Under a street sweeper, this piece joins a brush's gearmotor to the steel arm that carries it: the gearbox, 76 mm square with four M6 threads on a 60 mm square and a 25 mm shaft collar, stands on its top face with the shaft pointing down. From the shaft's axis, the arm is an upright 8 mm plate whose near face is 45.5 mm away, and its 85 mm long foot stands on the same top face; the brush's 84 mm hub turns 12 mm below that face. A kerb can push up with 500 N at the brush's outer rim, 245 mm from the arm, and 400 are needed a year for wet, gritty work.

The kerb load bends a short shelf, and only 12 mm lies between gearbox and hub. That calls for a plain flat plate, laser cut from S235 and welded to the arm's foot.

It is 8 mm thick. At the inner screw holes, 230 mm from the load, the moment is 115 N m on 798 mm³, or 144 MPa. A 6 mm plate would reach 256 MPa, over the steel's 235 MPa yield. A thicker plate has no room: 4 mm remains above the hub, and the 3.3 mm button heads of the gearbox screws leave 0.7 mm of that.

The plate is 88 mm wide, 6 mm more than the gearbox on either side. Towards the arm it reaches 59.5 mm from the axis, 6 mm past the arm's far face, so the foot can be welded on both sides. A 28 mm hole clears the shaft collar, and four 6.6 mm holes take the gearbox screws.

CAD program (FreeCAD, mm):

```python
"""Inner deck."""

import FreeCAD as App
import Part
from FreeCAD import Vector

CHUTE_X = 282
SIDE_T = 3
PLATE = 8
LUG_T = 10
RAIL_IN = CHUTE_X + SIDE_T
PIVOT_GAP = 1.5
CHEEK_X = RAIL_IN + LUG_T + PIVOT_GAP + PLATE / 2
GEARBOX_HOLES = 60
INNER = (350, 225, 25)


def corners(w, h):
    return [(u * w / 2, v * h / 2) for u in (1, -1) for v in (1, -1)]


def holes(shape, d, points, depth):
    """Feature: holes from a plane, along its normal or (depth < 0) against it."""
    return shape.cut([Part.makeCylinder(d / 2, abs(depth), Vector(u, v, 0), Vector(0, 0, depth)) for u, v in points])


GEARBOX_SCREWS = corners(GEARBOX_HOLES, GEARBOX_HOLES)

part = Part.makeBox(88, INNER[0] - CHEEK_X + PLATE + 2 + 44, PLATE, Vector(-44, -44, -PLATE))
part = part.makeFillet(10, [e for e in part.Edges if e.BoundBox.ZLength > PLATE / 2])
part = holes(part, 28, [(0, 0)], -PLATE)
part = holes(part, 6.6, GEARBOX_SCREWS, -PLATE)

result = part
Part.show(result)
```
